Gripping lever for sprues of 3 to 20 mm. Datum: its pivot axis, jaws open; x outward, z up.

- Pivot: fixed 4 mm steel dowel, in a 12.2 mm slot.
- Drive: a piston's flat 12 mm nose, axis at z = -16.7, face at x = 1.5, pushes outward 5.3 mm with up to 251 N and must turn the jaw about 16.6°.
- Keep clear of the housing inside x = 3 between z = -8.7 and -5.2, and below z = -24.7.
- The gripper's centre plane is x = -9. An identical jaw faces this one, turned half round, and the two must move in step within 0.5 mm at the sprue.
- A spring, 9.3 mm across, centred at z = 7.4, pushes the jaws apart: 43 N open at 27.4 mm long, 65 N closed at 22.8 mm. It must stay captive.
- Sprues lie across the jaws near z = 41; open gap at least 22 mm.
- Dusty, 60 °C, greased once.
- 3,000 a year.

Sliding contact at pivot, cam and teeth calls for a hard surface on a light lever: 7075-T6, milled from bar and hard anodised. The hole is reamed to 4.1 mm, which leaves running play after coating.

A 4.5 mm round on the tail meets the piston 19.5 mm below the pivot. Mid-tail, about 4.5 mm deep, the stress is 251 × 9.5 / 40 = 60 MPa.

To stay in step with its twin, a lug crosses the centre plane. It is cut from each side into two half-width involute teeth, one upper and one lower, so identical jaws mesh.

The spring's 10 mm pocket rises inward by 15°, nearly level once the jaw has closed. A threaded hole in its floor takes a screw whose point holds the spring. Between pocket and pivot hole only 0.9 mm remains at mid-width, off the load's line.

Nine coarse teeth on a concave bow hold thick sprues; five finer ones near the tip hold thin ones too.

CAD program (CadQuery, mm):

```python
"""Jaw."""

import cadquery as cq
from math import acos, asin, atan, atan2, cos, degrees, hypot, radians, sin, tan

M5 = 5
EDGE_BREAK = 0.3
PIVOT_X = 9
JAW_T, JAW_EDGE = 12, 0.2
JAW_HOLE = 4.1  # reamed, then hard anodised: it runs greased on the dowel with 0.07 of play
FACE_X = -4.2  # the inner face, below the ramp
TAIL_Z, TAIL_TOE_R, TAIL_HEEL_R = -24.3, 0.8, 2.5  # the tail's end
NECK_X, NECK_Z, INSIDE_R = 3.8, -4.2, 2.2  # the tail's inner side, clear of the housing
CAM_X, CAM_Z, CAM_R = 1.5, -19.5, 4.5  # crest of the round that bears across the piston's flat nose
CAM_FROM, CAM_TO = 140, 190  # its arc
LUG_X, LUG_TOP, LUG_FOOT, LUG_R = -10, 3.2, -1.6, 0.6  # the lug that reaches across to the other jaw
PRESSURE_ANGLE, BACKLASH = 25, 0.1  # on a pitch circle through the gripper's axis
MESH_ANGLE, MESH_GAP = 6, 0.3  # the flanks stand so far above the line of the pivots; room between the halves
BACK_X, BACK_R = 10.4, 90  # where the back's two slopes meet, level with the pivot
BACK_SLOPE, TAIL_SLOPE = 2.3, 12
TIP_X, TIP_Z, TIP_SLOPE, TIP_R = 4.4, 45.2, 14, 2.5
RAMP_Z, RAMP_R = 15.7, 1.5  # where the ramp leaves the inner face
RAMP_RUN_OUT = 2.5  # the ramp's last stretch is cut with the teeth
BOW_R, BOW_X, BOW_Z = 19, 4.55, 32.6  # the concave line of the coarse teeth, and its deepest point
COARSE_TEETH, COARSE_PITCH, BOW_START = 9, 2, -35  # the lowest tooth's angle on the bow
FINE_PITCH, FINE_LEANS = 1.5, (9, 9, 3, 3, -15)  # lean from tooth to tooth; the last stands back, so that the last two close together
TOOTH_LAND, TOOTH_HOOK, GULLET_ANGLE = 0.2, 17, 60
SCREW_X, SCREW_Z = 9.8, 6  # the spring screw's outer face
SEAT_TILT = 15  # screw and pocket rise inward, so that the two seats face each other squarely under the highest load
SEAT_D, SEAT_X = 10, 4.7  # the pocket's flat floor takes the spring's whole end
SEAT_FLARES = (2, -8)  # its roof flares clear of the arched coils, and its lower wall leads the spring in
SEAT_Z = SCREW_Z + (SCREW_X - SEAT_X) * tan(radians(SEAT_TILT))
SEAT_REACH = 12  # from the floor to beyond the inner face
SEAT = cq.Plane(
    origin=(SEAT_X, 0, SEAT_Z),
    xDir=(sin(radians(SEAT_TILT)), 0, cos(radians(SEAT_TILT))),
    normal=(-cos(radians(SEAT_TILT)), 0, sin(radians(SEAT_TILT))),
)


def meeting(a, a_angle, b, b_angle):
    """Where the line through a at a_angle meets that through b at b_angle."""
    s, t = radians(a_angle), radians(b_angle)
    run = ((b[0] - a[0]) * sin(t) - (b[1] - a[1]) * cos(t)) / sin(t - s)
    return a[0] + run * cos(s), a[1] + run * sin(s)


def toward(point, angle, length):
    return point[0] + length * cos(radians(angle)), point[1] + length * sin(radians(angle))


def on_bow(run):
    """The point of the teeth's concave line that lies so far above the lowest tooth."""
    return toward((BOW_X - BOW_R, BOW_Z), BOW_START + degrees(run / BOW_R), BOW_R)


LANDS = [(on_bow(k * COARSE_PITCH - TOOTH_LAND), on_bow(k * COARSE_PITCH)) for k in range(COARSE_TEETH)]
BOW_END = LANDS[-1][1]
for lean in FINE_LEANS:
    LANDS.append(tuple(toward(LANDS[-1][1], 90 + lean, FINE_PITCH - less) for less in (TOOTH_LAND, 0)))
FINE_MIDDLE, FINE_END, NOSE = (LANDS[k][1] for k in (-4, -2, -1))
FLANK = GULLET_ANGLE - TOOTH_HOOK  # the slope of each tooth's upper flank, and of the ramp
GULLETS = [meeting(below, FLANK, land[0], -TOOTH_HOOK) for below, land in zip([(FACE_X, RAMP_Z)] + [land[1] for land in LANDS], LANDS)]
CAM_CENTRE = (CAM_X + CAM_R, CAM_Z)


def mesh_cut(way):
    """What is cut from half of the lug to leave a tooth: the lug's top (way 1) or its foot (way -1).

    Three points of the flank from its tip to the base circle, then the end of the root's round, and the end of the wall.
    """
    base, pitch_roll = PIVOT_X * cos(radians(PRESSURE_ANGLE)), tan(radians(PRESSURE_ANGLE))

    def flank(radius):
        roll = tan(acos(base / radius))
        thinning = degrees(roll - atan(roll) - pitch_roll + radians(PRESSURE_ANGLE) + BACKLASH / 2 / PIVOT_X)
        return toward((0, 0), 180 - MESH_ANGLE + way * thinning, radius)

    tip, middle, foot = flank(0.5 - LUG_X), flank(PIVOT_X), flank(base + 0.1)
    root = (foot[0] + INSIDE_R, foot[1] + way * INSIDE_R)
    return tip, middle, foot, root, (root[0], root[1] + way * INSIDE_R)


SWING = round(min(degrees(atan2(x, z) + asin(PIVOT_X / hypot(x, z))) for _, (x, z) in LANDS), 2)
CAM_TOP, CAM_FOOT = toward(CAM_CENTRE, CAM_FROM, CAM_R), toward(CAM_CENTRE, CAM_TO, CAM_R)
JAW_CORNERS = {
    "bow end": (*BOW_END, 0),
    "fine middle": (*FINE_MIDDLE, 0),
    "fine end": (*FINE_END, 0),
    "nose": (*NOSE, 0),
    "tip": (TIP_X, TIP_Z, 0),
    "brow": (*meeting((TIP_X, TIP_Z), -TIP_SLOPE, (BACK_X, 0), 90 + BACK_SLOPE), TIP_R),
    "back": (BACK_X, 0, BACK_R),
    "heel": (BACK_X + TAIL_Z * tan(radians(TAIL_SLOPE)), TAIL_Z, TAIL_HEEL_R),
    "toe": (*meeting(CAM_FOOT, CAM_TO + 90, (0, TAIL_Z), 0), TAIL_TOE_R),
    "cam": (*meeting(CAM_FOOT, CAM_TO + 90, CAM_TOP, CAM_FROM + 90), CAM_R),
    "waist": (*meeting(CAM_TOP, CAM_FROM + 90, (NECK_X, 0), 90), INSIDE_R),
    "neck": (NECK_X, NECK_Z, INSIDE_R),
    "lug heel": (*meeting((LUG_X, LUG_FOOT), -SWING, (0, NECK_Z), 0), 0),
    "lug foot": (LUG_X, LUG_FOOT, LUG_R),
    "lug top": (LUG_X, LUG_TOP, LUG_R),
    "lug root": (FACE_X, LUG_TOP, INSIDE_R),
    "ramp": (FACE_X, RAMP_Z, RAMP_R),
    "run-out": (*toward(GULLETS[0], FLANK, -RAMP_RUN_OUT), 0),
    "bow start": (*LANDS[0][0], 0),
}

corners = list(JAW_CORNERS.values())
outline = cq.Workplane("XZ").moveTo(*BOW_END)
for before, (x, z, r), after in zip(corners, corners[1:], corners[2:]):
    if r:
        back, ahead = (degrees(atan2(p[1] - z, p[0] - x)) for p in (before, after))
        run = r / abs(tan(radians(ahead - back) / 2))
        outline = outline.lineTo(*toward((x, z), back, run)).tangentArcPoint(toward((x, z), ahead, run), relative=False)
    else:
        outline = outline.lineTo(x, z)
jaw = (
    outline.lineTo(*LANDS[0][0])
    .threePointArc(LANDS[COARSE_TEETH // 2][1], BOW_END)
    .close()
    .extrude(JAW_T / 2, both=True)
    .faces("|Y")
    .edges()
    .chamfer(JAW_EDGE)
)

# Hooked teeth
for x, z in GULLETS:
    gullet = (
        cq.Workplane("XZ", origin=(x, 0, z))
        .polyline([(0, 0), toward((0, 0), 180 - TOOTH_HOOK, RAMP_RUN_OUT), toward((0, 0), 180 + FLANK, RAMP_RUN_OUT)])
        .close()
        .extrude(JAW_T, both=True)
    )
    jaw = jaw.cut(gullet)

# The pivot's hole, chamfered at both ends
hole_r, hole_end = JAW_HOLE / 2, JAW_T / 2
jaw = jaw.cut(
    cq.Workplane("XY")
    .polyline([
        (0, -hole_end),
        (hole_r + EDGE_BREAK, -hole_end),
        (hole_r, EDGE_BREAK - hole_end),
        (hole_r, hole_end - EDGE_BREAK),
        (hole_r + EDGE_BREAK, hole_end),
        (0, hole_end),
    ])
    .close()
    .revolve(360, (0, 0, 0), (0, 1, 0))
)

# The gear teeth, one from each side
for way in (1, -1):
    tip, middle, foot, root, wall = mesh_cut(way)
    jaw = jaw.cut(
        cq.Workplane("XZ", origin=(0, way * JAW_T / 2, 0))
        .moveTo(*tip)
        .threePointArc(middle, foot)
        .threePointArc(toward((foot[0], root[1]), -way * 45, INSIDE_R), root)
        .lineTo(*wall)
        .lineTo(tip[0], wall[1])
        .close()
        .extrude(way * (JAW_T + MESH_GAP) / 2)
    )

# Spring pocket, and the thread of the screw in its floor
floor = cq.Workplane(SEAT).circle(SEAT_D / 2).val()
for flare in SEAT_FLARES:
    x, z = toward((0, 0), 180 - SEAT_TILT - flare, SEAT_REACH)
    jaw = jaw.cut(cq.Workplane(obj=cq.Solid.extrudeLinear(floor, [], cq.Vector(x, 0, z))))
jaw = jaw.cut(
    cq.Workplane("XZ")
    .polyline([(SEAT_X, SEAT_Z)] + [toward((SEAT_X, SEAT_Z), 180 - SEAT_TILT - flare, SEAT_REACH) for flare in SEAT_FLARES])
    .close()
    .extrude(SEAT_D / 2, both=True)
)
jaw = jaw.cut(cq.Workplane(SEAT).circle(M5 / 2).extrude(-BACK_X))

result = jaw
```
